Wanted, 3,000 times a year: the lower support of an indoor rotary operator on a breaker's face. It guides one end of the slide that moves the toggle, and anchors the bridge that carries the handle's shaft. Coordinates in mm: x across and y up from the middle of the face, height from the face.
- Holes for 3.5 mm screws in the cover: x ±19.6, y -52.
- Slide: 32 x 2, running along y, mid-plane at height 16, to be guided at y -42.5.
- Bridge: underside at height 2; two M4 screws come down through it at x -35, y -35 and -25. Below them the cover has a recess 9.2 wide and 2.6 deep.
- The toggle's raised surround spans x ±18 and ends at y -39.
- The wire screws are reached from y -64 downward.
- A door pull lifts the bridge; 62 N of it ends at this part's screws.

The bridge's screws need threads close to the face, and the slide needs a guide 16 mm above it. A single 2 mm sheet with one bend gives both. It is laser cut and bent, since 3,000 a year would not repay a die.

The foot lies flat on the cover and ends at y -59, clear of the wire screws. A tongue 23 mm wide runs up 10 mm from the toggle's surround and fills the 2 mm under the bridge. Two 5.4 mm holes in it take clinch nuts, whose bodies sit in the cover's recess.

The flange stands 2.5 mm below the surround. Its 32.4 x 2.5 mm slot is closed, so the slide cannot lift out.

At the first nut the door's pull gives 62 × 17 = 1,050 N mm. The tongue less the hole has 17.6 × 2² / 6 = 11.7 mm³, so about 90 MPa, well within S355. Zinc plating is enough indoors.

CAD program (build123d, mm):

```python
"""Lower bracket. z counts from the breaker's back, so the face, the brief's height 0, is at z 78."""

from build123d import *

ADD = Mode.ADD
CUT = Mode.SUBTRACT
DRAFT = 1
FACE = 78
OP_T = 2
SHAFT = (-35, 16)
GUIDE_LOW = -42.5
GUIDE_W = 50
GUIDE_H = 102
TOP_SCREW, LOW_SCREW = 56.5, -52
BRACKET_SCREWS = [(x, y) for y in (LOW_SCREW, TOP_SCREW) for x in (-19.6, 19.6)]
BRIDGE_SCREWS = [(SHAFT[0], -35), (SHAFT[0], -25)]
SLIDE_W = 32
SLIDE_Z = 94


def drafted(sketch, z0, z1, mode=ADD, draft=DRAFT):
    """The sketch at z0, narrowing toward z1."""
    for face in sketch.faces():
        face = face if face.normal_at().Z > 0 else -face
        solid = extrude(face, abs(z1 - z0), taper=draft, mode=Mode.PRIVATE)
        add(Pos(Z=z0) * (solid if z1 > z0 else solid.mirror(Plane.XY)), mode=mode)


def block(x0, x1, y0, y1, z0, z1, mode=ADD, r=0, draft=DRAFT):
    with BuildSketch() as plan, Locations(((x0 + x1) / 2, (y0 + y1) / 2)):
        Rectangle(abs(x1 - x0), abs(y1 - y0))
        if r:
            fillet(plan.vertices(), r)
    drafted(plan.sketch, z0, z1, mode, draft)


def rod(points, d, lo, hi, mode=ADD, plane=Plane.XY):
    with BuildSketch(plane.offset(lo)) as plan, Locations(*points):
        Circle(d / 2)
    extrude(plan.sketch, hi - lo, dir=plane.z_dir, mode=mode)


def holes(points, d, plane=Plane.XY):
    rod(points, d, -500, 500, CUT, plane)


def outline(points, r=0):
    with BuildSketch() as plan:
        Polygon(*points, align=None)
        if r:
            fillet(plan.vertices(), r)
    return plan.sketch


def prism(points, lo, hi, mode=ADD, plane=Plane.XY, r=0):
    extrude(plane.offset(lo) * outline(points, r), hi - lo, dir=plane.z_dir, mode=mode)


def slab(x0, x1, y0, y1, z0, z1, mode=ADD, r=0):
    block(x0, x1, y0, y1, z0, z1, mode, r, draft=0)


def bent(points, t, lo, hi, plane=Plane.YZ, r=None):
    """Sheet of thickness t along a middle line, with inside radius r."""
    with BuildSketch(plane.offset(lo)) as section:
        with BuildLine():
            middle = Wire(FilletPolyline(*points, radius=(r or t) + t / 2, mode=Mode.PRIVATE).edges())
            add(middle.offset_2d(t / 2, side=Side.LEFT))
        make_face()
        add(Face(middle.offset_2d(t / 2, side=Side.RIGHT)))
    extrude(section.sketch, hi - lo, dir=plane.z_dir)


def guide(y, foot_end):
    """A foot on the breaker's face with a slotted flange for the slide."""
    bent([(foot_end, FACE + OP_T / 2), (y, FACE + OP_T / 2), (y, GUIDE_H)], OP_T, -GUIDE_W / 2, GUIDE_W / 2)
    slab(-SLIDE_W / 2 - 0.2, SLIDE_W / 2 + 0.2, y - 2, y + 2, SLIDE_Z - 1.25, SLIDE_Z + 1.25, CUT)


with BuildPart() as p:
    guide(GUIDE_LOW, -59)
    prism([(-51, -59), (-20, -59), (-20, -46.5), (-28, -46.5), (-28, -18), (-51, -18)], FACE, FACE + OP_T)
    holes(BRACKET_SCREWS[:2], 4.2)
    holes(BRIDGE_SCREWS, 5.4)

result = p.part
```
